Seal a motor's power connector to the flat top of its housing. The connector's centre is the datum.

- Connector flange: 36.5 mm square with 3 mm corners. Four M3 screws sit at the corners of a 29.4 mm square.
- Its rear body, 30.2 mm across, enters a 31 mm round well in the housing.
- The flat top ends 20.5 mm behind the centre.
- A screwed plug, driven in after the connector is on, sits flush in an 8.1 mm hole in the flat top. Its middle is 22 mm in front of the connector's centre and 20.5 mm to one side.
- The screws also bond the metal connector to earth, so the seal need not conduct.
- Dust, oil mist and water jets act from outside.
- The connector comes off for service.
- 2,000 a year.

Two flat faces and four screws call for a flat gasket. Nitrile rubber withstands the oil mist, and a steel-rule die cuts the whole outline from 1 mm sheet.

The centre hole is 31 mm, matching the well and clearing the connector's body. Between this hole and the flange edge, the narrowest sealing band is (36.5 − 31)/2 = 2.75 mm, at the middle of each side. The four 3.2 mm screw holes lie in the corners, with about 3.7 mm of rubber between each and the centre hole.

The outline is 39.5 mm square with 6 mm corners, 1.5 mm beyond the flange along each side. Its rear edge lies 19.75 mm from the centre, still on the flat top. Tightened to 0.85 mm, the sheet is squeezed by 15%. It is not glued, so the connector lifts off freely.

The corners are this round because of the plug. With 2.5 mm corners, one front corner would come within 3.26 mm of the plug's middle, so it would lap 0.8 mm over the hole, and the plug would catch the rubber as it is screwed in. A 6 mm corner clears the hole by 0.6 mm and still reaches 0.9 mm beyond the flange's corner. All four are alike, so the gasket fits any way round.

The part in build123d (millimetres):

```python
"""Power gasket."""

from build123d import *

GASKET_T = 1
GASKET_RIM = 1.5
GASKET_HOLE = 3.2
GASKET_R = 6  # clears the plug's hole in front of the connector
POWER = dict(x=20.5, shell=31.8, flange=36.5, holes=29.4, back=30.2, insert=27.5, well=31, passage=20, contacts=8, ring=15.6, contact=1.6)


def square_of(side):
    return [(x * side / 2, y * side / 2) for x, y in ((1, 1), (-1, 1), (-1, -1), (1, -1))]


receptacle = POWER

with BuildPart() as gasket:
    with BuildSketch():
        RectangleRounded(receptacle["flange"] + 2 * GASKET_RIM, receptacle["flange"] + 2 * GASKET_RIM, GASKET_R)
        Circle(receptacle["well"] / 2, mode=Mode.SUBTRACT)
        with Locations(*square_of(receptacle["holes"])):
            Circle(GASKET_HOLE / 2, mode=Mode.SUBTRACT)
    extrude(amount=GASKET_T)

result = gasket.part
```
